A plastic cutting disc with six blades has to run true on its motor at 3,000 rpm, and this hub joins the two. Heights count from the disc's upper face. The motor's shaft comes from above: a 10 mm part ends in a shoulder at +6 mm, followed by 8.1 mm of 8 mm shaft with a flat, 7 mm across it, and an M4 thread in its end. The disc is 2.5 mm thick, with a 14.2 mm bore and three 4.4 mm holes on a 24 mm circle. A fixed guard lies at +8.5 mm, and its screw heads keep a radius of 23 mm free. The hub passes on 0.45 N m at most, and 20 N of imbalance if a blade is lost, among wet grass. The disc must come off for service. 30,000 a year.

Running true decides the process. Bore, spigot and disc seat are all round one axis, so the hub is turned from bar. The bore's flat lies only 3.03 mm from the axis, and turning the bore to 8.06 mm would cut it away. So the bar is drilled 6 mm, the whole D is broached through, and spigot, seat and upper face are then finish-turned on an arbor in the bore. Aluminium 6061 cuts fast, resists wet grass and holds a thread.

The flange is 34 mm across and 6 mm thick. It gives the thin disc a flat, wide seat, and the three M4 threads a length of one and a half diameters. Torque puts only 450 / (3 × 12) = 12.5 N on each screw. A 14 mm spigot centres the disc and ends level with its underside.

The bore is 8.06 mm, and 7.06 across the flat. The hub is 8.5 mm long where the shaft is 8.1, so a washer under the end screw presses on the hub and not on the shaft, and clamps it against the shoulder. The disc then comes off by its three screws, while the hub stays in place.

The part in OpenSCAD (millimetres):

```openscad
// Disc hub. The disc's upper face, from which the brief counts heights, lies at z = 49.5 (DISC_TOP); z points up.

$fn = 96;

CUT_Z = 45;
CUT_TOP = 60;
DISC_Z = 47;
DISC_SCREWS = 12;
HUB_R = 17;
HUB_TOP = 55.5;
BLADE_SHAFT = 8;

DISC_TOP = DISC_Z + 2.5;
HUB_BORE = [BLADE_SHAFT + 0.06, BLADE_SHAFT - 0.94];  // across, and across the flat
DISC_HUB = [[6.5, DISC_Z], [7, DISC_Z + 0.5], [7, DISC_TOP], [HUB_R, DISC_TOP], [HUB_R, HUB_TOP]];

// A shaft or bore along z with a flat on its +x side.
module d_shape(d, across_flat, start, end) {
    translate([0, 0, start])
        linear_extrude(end - start)
            intersection() {
                circle(d = d);
                translate([-d, -d]) square([across_flat + d / 2, 2 * d]);
            }
}

module bolt_circle(diameter, count = 4, start = 45) {
    for (k = [0 : count - 1])
        rotate(start + 360 * k / count)
            translate([diameter / 2, 0, 0])
                children();
}

difference() {
    rotate_extrude()
        polygon(concat([[0, DISC_Z]], DISC_HUB, [[0, HUB_TOP]]));

    d_shape(HUB_BORE[0], HUB_BORE[1], CUT_Z, CUT_TOP);

    bolt_circle(2 * DISC_SCREWS, 3, 0)
        translate([0, 0, CUT_Z])
            cylinder(d = 4, h = CUT_TOP - CUT_Z);
}
```
